Inside a small servo, the soldered underside of a control board and the terminals of a motor face the bare floor of a metal cover, and at 7.4 V neither may touch it, even after a knock; this part keeps them apart. Measured from that floor, the motor ends 0.3 mm up and the board starts 3 mm up. The floor is 36.4 by 16.4 mm with ends bowed to a 38.2 mm radius, less a round of 2.7 mm radius about each screw at ±17.3 and ±7.8 mm from its centre, and widened by a 17.4 mm round for the motor, centred 9.45 mm toward each end; the part is glued to it, since the cover is turned over to be fitted; the cover may be fitted either way round, the case can reach 85 °C, and 5,000 are needed a year.

Only 0.3 mm is free under the motor, so this has to be a film and not a moulded tray. Polyester 0.1 mm thick leaves 0.2 mm there, and still 0.15 mm with 0.05 mm of adhesive under it. It insulates far beyond 7.4 V and keeps its shape at 85 °C.

The outline repeats the floor's, 0.3 mm further in all round, but runs straight past the motor's rounds, where the gap grows to 0.8 mm: 35.8 by 15.8 mm, with the corners cut back round the screws. That margin lets it be laid in by hand without riding up the walls. It still covers the floor under the board's solder joints and the motor's terminals.

The shape is the same end for end and side for side, so it cannot be laid in wrongly and suits a cover that fits either way. A steel-rule die cuts it in one stroke, and the 1.6 mm corner radii are easy to bend into the rule.

CAD program (build123d, mm):

```python
"""Insulator."""

from build123d import *

CASE_LENGTH, CASE_WIDTH = 40, 20
END_BOW_R = 40
INSIDE_R = 1.6  # upright inside corners
WALL, POST_R = 1, 1.9  # side walls, and posts round the case screws
INSULATOR_THICKNESS, INSULATOR_INSET = 0.1, 2.1
SCREW_PITCH = (34.6, 15.6)
CASE_SCREWS = [(i * SCREW_PITCH[0] / 2, j * SCREW_PITCH[1] / 2) for i in (-1, 1) for j in (-1, 1)]


def bowed_outline(length, width):
    """Straight sides, and ends that are concentric with those of the case."""
    with BuildSketch() as outline:
        Rectangle(length + 2, width)
        for end in (-1, 1):
            with Locations(Location((end * (CASE_LENGTH / 2 - END_BOW_R), 0, 0), 90)):
                Circle(END_BOW_R + (length - CASE_LENGTH) / 2, mode=Mode.INTERSECT)
    return outline.sketch


def room_outline(inset, end_x=None):
    """The room inside the walls and the screw posts, up to end_x."""
    with BuildSketch() as outline:
        add(bowed_outline(CASE_LENGTH - 2 * inset, CASE_WIDTH - 2 * inset))
        with Locations(*CASE_SCREWS):
            Circle(POST_R + inset - WALL, mode=Mode.SUBTRACT)
        if end_x is not None:
            split(bisect_by=Plane.YZ.offset(end_x), keep=Keep.BOTTOM)
        fillet(outline.vertices(), INSIDE_R)
    return outline.sketch


with BuildPart() as sheet:
    with BuildSketch():
        add(room_outline(INSULATOR_INSET))
    extrude(amount=INSULATOR_THICKNESS)

result = sheet.part
```
